- Closes the shoulder drum of a heavy robot arm over its reducer and carries the motor that drives it. 200 a year.
- Datum: the drum's outer face, z outward, everything on the shoulder axis.
- Drum: 464 mm across, bore 398 mm with an O-ring at its mouth, eight M8 threads on a 432 mm circle.
- Reducer case: 349.88 mm across, ends at z = 4. The motor's gear must run central to this case.
- Motor: about 30 kg, 135 N m at peak, 180 mm square. Its face lies at z = 72, with a 114.3 mm pilot 6 mm long and four M12 screws on a 200 mm circle that reach 17 mm in. Its gear, 52 mm across, passes through to the reducer.
- The space inside holds grease. It needs a filler and a vent, M12 x 1.5, above and below the axis.
- Dust and splashing water outside.

The motor's gear has to run true to the reducer, so the reducer's case sets the centre and the drum doesn't. A 350 mm bore fits the case with 0.12 mm of play, while the spigot in the drum has 0.2 mm and only closes the O-ring. That bore and the motor's pilot are turned in one chucking.

The body is a hollow dome, and 200 a year suits a sand casting in ductile iron over one core. Its roof is 21 mm thick and rises to a square pad for the motor. The pad is thick enough for the four M12 threads to end blind, so no grease leaks along them. An O-ring gland is cut round the pilot.

Eight M8 heads sit in counterbores on the rim, 8 mm above the drum. At peak the motor puts only 135 / 0.216 = 625 N on their circle. The two grease ports lie 124 mm above and below the axis, in flat spot faces.

CAD program (build123d, mm):

```python
"""Shoulder cover."""

import math
from collections import namedtuple
from functools import cache
from types import SimpleNamespace as Sizes
from build123d import *

STOCK = 4  # on machined faces of castings
DRAFT = 2  # degrees on upright walls that are given no other; the motor's pad has 3
LEAD, PLAY = 1, 0.04  # lead-in of a seat; off a pilot
PITCH = {3: 0.5, 4: 0.7, 5: 0.8, 6: 1, 8: 1.25, 10: 1.5, 12: 1.75, 16: 2}
TAP_DRILL = {3: 2.5, 4: 3.3, 5: 4.2, 6: 5, 8: 6.8, 10: 8.5, 12: 10.2, 16: 14}
CLEAR = {3: 3.4, 4: 4.5, 5: 5.5, 6: 6.6, 8: 9, 10: 11, 12: 13.5, 16: 17.5}
SPOT = {4: 8, 5: 10, 6: 11, 8: 15, 10: 18, 12: 20, 16: 28}
GLAND_DEPTH = 1.6
GLAND_WIDTH = 2.8
Key = namedtuple("Key", "width height length sunk")  # DIN 6885 A
LARGE = Sizes(name="Large", side=180, flange=18, pilot=114.3, pcd=200, m=12, mount=35, shaft=35, out=110, key=Key(10, 8, 80, 5), end_m=10, washer=(45, 5),
              front="6208", rear="6205", seal=(40, 55, 7), bore=160, flat=88, notch=(50, 82, 56, 70), grooves=(12, 30), tie=(77, 43), tie_m=6, tie_length=240,
              joint=205, length=250, room=140, stack=(50, 166), winding=18, rotor=96, core=48, hub=30, brake=(124, 37, 108))
PILOT_LENGTH = 6
POSTS = (60, 180, 300)
SHOULDER_BOLTS = [(r, a + k) for a in POSTS for r, k in ((120, -18), (120, -6), (120, 6), (120, 18), (90, -9), (90, 9))]
ARM_REDUCER = Sizes(name="Shoulder", size="700N", kg=102, ratio=185, rated=7000, tilt=15000, od=395, body=350, out=295, length=150, nose=30, flange=(85, 115), race=20, pinion=26, cranks=90, post=24,
                    case_pcd=375, case_m=12, case_angles=range(10, 360, 20), out_m=16, bolts=SHOULDER_BOLTS, dowel=120, way=(130, 260), through=True, hollow=False)
PLUG = Sizes(m=12, large=18, pitch=1.5, head=17, length=10, sunk=1.5)
DRUM = 232
DRUM_OUT = 368
OUTPUT_FACE, MOTOR_FACE = 222, 440  # of the reducer; of the motor: from the robot's middle plane, like DRUM_OUT and the heights in COVER
COVER = Sizes(rim=385, step=393, top=415, ring=205, flat=155, pad=186, pcd=432, room=170, roof=394)
Z = Vector(0, 0, 1)
CUT = Mode.SUBTRACT
Seat = namedtuple("Seat", "name planes d depth core mouth", defaults=(0, 0))
Boss = namedtuple("Boss", "name planes d depth around")
Flat = namedtuple("Flat", "name planes length width depth core", defaults=(0,))
Holes = namedtuple("Holes", "name planes d depth tap thread pitch reamed", defaults=(0, 0, 0, False))
FLAT_CORNER, DRILL_POINT = 10, math.tan(math.radians(31))


def polar(radius, angle):
    return radius * math.cos(math.radians(angle)), radius * math.sin(math.radians(angle))


def spots(plane, points):
    return [Plane(plane.from_local_coords((u, v, 0)), x_dir=plane.x_dir, z_dir=plane.z_dir) for u, v in points]


def ring(plane, pcd, angles):
    return spots(plane, [polar(pcd / 2, angle) for angle in angles])


def oblong(u0, u1, v0, v1, radius=0):
    return [(u0, v0, radius), (u1, v0, radius), (u1, v1, radius), (u0, v1, radius)]


def centred(length, width, radius=0):
    return oblong(-length / 2, length / 2, -width / 2, width / 2, radius)


def outline(points, plane=Plane.XY):
    """A sketch through corners (u, v) or (u, v, radius); a negative radius is a chamfer with legs of that length."""
    spots_, bends = [Vector(*p[:2]) for p in points], []
    for k, (here, point) in enumerate(zip(spots_, points)):
        back, ahead = (spots_[k - 1] - here).normalized(), (spots_[(k + 1) % len(points)] - here).normalized()
        radius, half = point[2] if len(point) > 2 else 0, math.radians(back.get_angle(ahead)) / 2
        leg = radius / math.tan(half) if radius > 0 else -radius
        crown = [here + (back + ahead).normalized() * (radius / math.sin(half) - radius)] if radius > 0 else []
        bends.append((here + back * leg, *crown, here + ahead * leg) if radius else (here,))
    edges = []
    for bend, following in zip(bends, bends[1:] + bends[:1]):
        edges += [(Edge.make_three_point_arc if len(bend) == 3 else Edge.make_line)(*bend)] if len(bend) > 1 else []
        edges += [Edge.make_line(bend[-1], following[0])] if (bend[-1] - following[0]).length > 1e-6 else []
    return Face(Wire(edges)).moved(plane.location)


def eased(solid, edges, radius):
    """Rounds edges, or chamfers them if the radius is negative."""
    return solid.fillet(radius, edges) if radius > 0 else solid.chamfer(-radius, None, edges)


def drafted(sketch, plane, height, angle=DRAFT, edge=0, mode=Mode.ADD):
    """Extrudes a sketch away from the parting, with draft; edge eases the far rim."""
    face = outline(sketch) if isinstance(sketch, list) else sketch
    rim = face.outer_wire().offset_2d(-height * math.tan(math.radians(angle)), Kind.INTERSECTION)
    solid = loft([face, Face(rim).moved(Pos(0, 0, height))], ruled=True, mode=Mode.PRIVATE).solid()
    if edge:
        solid = eased(solid, solid.faces().sort_by(Axis.Z)[-1].edges(), edge)
    add(solid.moved(plane.location), mode=mode)


def spun(profile, plane=Plane.XY, mode=Mode.ADD):
    """Revolves corners (radius, height) about a plane's normal."""
    add(revolve(outline(profile, Plane.XZ), Axis.Z, mode=Mode.PRIVATE).moved(plane.location), mode=mode)


def steps(outer, inner=(), edge=0.5, fits=None):
    """The half section of a turned piece from rows (diameter, from, to), with every free edge chamfered, or only those of the diameters that fit."""
    points = [p for d, a, b in outer for p in ((d / 2, a), (d / 2, b))]
    points += [p for d, a, b in (inner or [(0, outer[0][1], outer[-1][2])])[::-1] for p in ((d / 2, b), (d / 2, a))]
    profile = []
    for before, here, after in zip(points[-1:] + points, points, points[1:] + points[:1]):
        into, out = Vector(*here) - Vector(*before), Vector(*after) - Vector(*here)
        if here[0] and (fits is None or 2 * here[0] in fits) and into.cross(out).Z > 0 and min(into.length, out.length) > 2 * edge:
            profile += [tuple(Vector(*here) + way.normalized() * edge)[:2] for way in (-into, out)]
        else:
            profile.append(here)
    return profile


def tapped(name, planes, m, thread=None):
    thread = thread or 2 * m
    return Holes(name, planes, TAP_DRILL[m], thread + 2.5 * PITCH[m], m, thread, PITCH[m])


def tapped_through(name, planes, m, wall, pitch=None):
    pitch = pitch or PITCH[m]
    return Holes(name, planes, TAP_DRILL[m] if pitch == PITCH.get(m) else m - pitch, wall + 4 * pitch, m, wall + 2 * pitch, pitch)


def passing(name, planes, m, wall):
    return Holes(name, planes, CLEAR[m], wall + 1)


def sunk(name, planes, m, depth):
    """Counterbores; the planes are where the heads bear."""
    return Seat(name, planes, SPOT[m], depth)


def machine(features):
    """Cuts seats, flats and holes."""
    tools = []
    for f in features:
        if isinstance(f, Flat):
            tool = Solid.extrude(outline(centred(f.length, f.width, FLAT_CORNER)), Z * f.depth)
        else:
            r = f.d / 2
            if isinstance(f, Holes):
                wall = [(f.tap / 2, 0), (f.tap / 2, -f.thread), (r, -f.thread)] if f.tap else [(r, 0)]
                profile = [(0, 0), *wall, (r, -f.depth), (0, -f.depth - r * DRILL_POINT)]
            elif isinstance(f, Boss):
                profile = [(r, 0), (f.around / 2, 0), (f.around / 2, f.depth), (r - LEAD, f.depth), (r, f.depth - LEAD)]
            elif f.mouth:
                profile = [(0, 0), (r, 0), (r, f.mouth - LEAD), (r + LEAD, f.mouth), (0, f.mouth)]
            else:
                profile = [(0, 0), (r, 0), (r, f.depth), (0, f.depth)]
            tool = Solid.revolve(outline(profile, Plane.XZ), 360, Axis.Z)
        tools += [tool.moved(plane.location) for plane in f.planes]
    if tools:
        add(tools, mode=CUT, clean=False)


def fit(name, mouth, d, depth, core=None):
    """A bore that fits, sunk from the plane of its mouth."""
    return Seat(name, [mouth.offset(-depth)], d, depth, d - 2 * STOCK if core is None else core, depth)


def gland(mouth, pilot):
    return Seat("O-ring gland", [mouth.offset(-GLAND_DEPTH)], pilot + 2 * GLAND_WIDTH, GLAND_DEPTH, pilot - 2 * STOCK)


def sealed_pilot(name, mouth, d, depth):
    return [gland(mouth, d), fit(name, mouth.offset(-GLAND_DEPTH), d, depth - GLAND_DEPTH)]


def motor_screws(plane, motor):
    return ring(plane, motor.pcd, range(45, 360, 90))


def motor_seat(plane, motor):
    """Face, pilot, O-ring gland and threads for a motor; the plane looks toward the motor."""
    return [Flat("Motor face", [plane], motor.side + 10, motor.side + 10, STOCK + 0.5, motor.pilot - 2 * STOCK), *sealed_pilot("Motor pilot", plane, motor.pilot, PILOT_LENGTH + 2),
            tapped("Motor screws", motor_screws(plane, motor), motor.m, motor.mount - motor.flange + 2 * PITCH[motor.m])]


def lifted(planes, height):
    return [plane.offset(height) for plane in planes]


def cover_screws(plane):
    return ring(plane, COVER.pcd, range(0, 360, 45))


def plug_holes(planes, wall):
    return tapped_through("Grease ports", planes, PLUG.m, wall, PLUG.pitch)


@cache
def shoulder_cover_outside():
    """z = 0 is the face that bears on the drum."""
    rim, step, top, pad = (y - DRUM_OUT for y in (COVER.rim, COVER.step, COVER.top, MOTOR_FACE))
    spigot = (ARM_REDUCER.od + 3) / 2
    with BuildPart() as part:
        spun([(0, -10 - STOCK), (spigot + STOCK, -10 - STOCK), (spigot + STOCK + 1, -STOCK), (DRUM + STOCK, -STOCK), (DRUM + STOCK - 0.5, rim - 6), (DRUM - 3, rim), (COVER.ring + 1, rim),
              (COVER.ring, step), (COVER.flat, top), (0, top)])
        drafted(centred(COVER.pad + 4, COVER.pad + 4, 14), Plane.XY.offset(top - 5), pad - top + 5 + STOCK, 3)
    return part.part


@cache
def shoulder_cover_rooms():
    """The hollow, with the prints of its core."""
    wide, roof, pad, hole = ARM_REDUCER.body / 2 - STOCK, COVER.roof - DRUM_OUT, MOTOR_FACE - DRUM_OUT, LARGE.pilot / 2 - STOCK
    with BuildPart() as part:
        spun([(0, -60), (wide - 3, -60), (wide, -STOCK), (wide - 1, 12), (COVER.flat - 10, roof), (86, roof), (78, pad - 26), (hole + 1, pad - 22), (hole - 2, pad + 40), (0, pad + 40)])
    return part.part


def shoulder_cover_turning():
    """What the lathe leaves. The cover centres on the reducer's case, and this bore and the motor's pilot are cut in one chucking."""
    pad, floor = MOTOR_FACE - DRUM_OUT, OUTPUT_FACE + ARM_REDUCER.length + 2 - DRUM_OUT
    return steps([(ARM_REDUCER.od + 3 - 5 * PLAY, -10, 0), (2 * DRUM, 0, pad)],
                 [(ARM_REDUCER.body, -10, floor), (LARGE.pilot, floor, pad - GLAND_DEPTH), (LARGE.pilot + 2 * GLAND_WIDTH, pad - GLAND_DEPTH, pad)], LEAD)


COVER_PLUGS = spots(Plane.XY.offset(COVER.top - DRUM_OUT - 2), [(0, 124), (0, -124)])
COVER_SCREWS = cover_screws(Plane.XY.offset(8))


def shoulder_cover_cuts():
    return [passing("Cover screws", lifted(COVER_SCREWS, 9), 8, 17), motor_seat(Plane.XY.offset(MOTOR_FACE - DRUM_OUT), LARGE)[-1], sunk("Cover screw seats", COVER_SCREWS, 8, 9.5),
            Seat("Plug seats", COVER_PLUGS, 24, 2.5), plug_holes(COVER_PLUGS, 20)]


with BuildPart() as part:
    add(shoulder_cover_outside())
    add(shoulder_cover_rooms(), mode=CUT)
    spun(shoulder_cover_turning(), mode=Mode.INTERSECT)
    machine(shoulder_cover_cuts())

result = part.part
```
